A boat's battery hatch snaps shut with a springy plastic tongue at each end. Each tongue's barb needs a hard edge to hook under.

Distances run from the hatch's end line, positive away from the hatch.

- The edge sits in a moulded plastic finger recess 22 mm wide, whose flat floor runs from 2.4 to 13 mm. Nearer the hatch the floor drops into a pocket. The recess's far corners are rounded to 2 mm.
- A pilot hole for a 2.9 mm tapping screw lies at 8 mm, in the middle.
- The tongue is 14 mm wide and its face stands at -0.5 mm. The barb reaches out to 0.9 mm, with its top just under floor level.
- The barb pulls up with 21 N when the boat is upside down and the battery leans on the hatch.
- The hatch opens many times a season, in the wet, and the barb must not be shaved away.

8,000 a year.

A flat plate on the recess's floor is enough. I cut it by laser from 1.5 mm 304 stainless, which doesn't rust, and tumble it so that the edge doesn't shave the barb.

The front edge overhangs the pocket to -0.3 mm. That leaves 0.2 mm to the tongue and gives the barb its full 1.2 mm of hold.

One screw is enough, because the plate is 21.6 mm wide in a 22 mm recess and the walls stop it turning. It runs back to 12.8 mm, where its rear edge bears on the floor as the barb pulls. The worst section is across the 3.3 mm screw hole: 21 N x 7.7 mm over (21.6 - 3.3) x 1.5²/6 mm³ gives 24 MPa, far below yield. The rear corners are cut off so that they clear the recess's corners.

The part in FreeCAD (millimetres):

```python
"""Hatch catch. Lies on the floor of a finger's recess, whose walls keep it square; y points to the hatch from the screw's centre, which lies 8 mm outside the hatch's end line"""

import FreeCAD as App
import Part
from FreeCAD import Vector

SIDES = (-1, 1)  # the plate's left and right
SCREW_HOLE = 3.3
NOTCH_W = 22
NOTCH_DEPTH = 13
CATCH_T = 1.5
CATCH_SCREW = 8
CATCH_GAP = 0.2
HATCH_GAP = 0.5
CATCH_OUTLINE = [(s * (NOTCH_W / 2 - 0.2), y) for s, y in ((-1, CATCH_SCREW + HATCH_GAP - CATCH_GAP), (1, CATCH_SCREW + HATCH_GAP - CATCH_GAP), (1, CATCH_SCREW - NOTCH_DEPTH + 1.6))]
CATCH_OUTLINE += [(s * (NOTCH_W / 2 - 1.6), CATCH_SCREW - NOTCH_DEPTH + 0.2) for s in SIDES[::-1]] + [(0.2 - NOTCH_W / 2, CATCH_SCREW - NOTCH_DEPTH + 1.6)]

points = [Vector(x, y, 0) for x, y in CATCH_OUTLINE[::-1]]
outline = Part.makePolygon(points + points[:1])
plate = Part.Face(outline).extrude(Vector(0, 0, CATCH_T))
catch = plate.cut(Part.makeCylinder(SCREW_HOLE / 2, CATCH_T + 2, Vector(0, 0, -1)))

result = catch
Part.show(result)
```
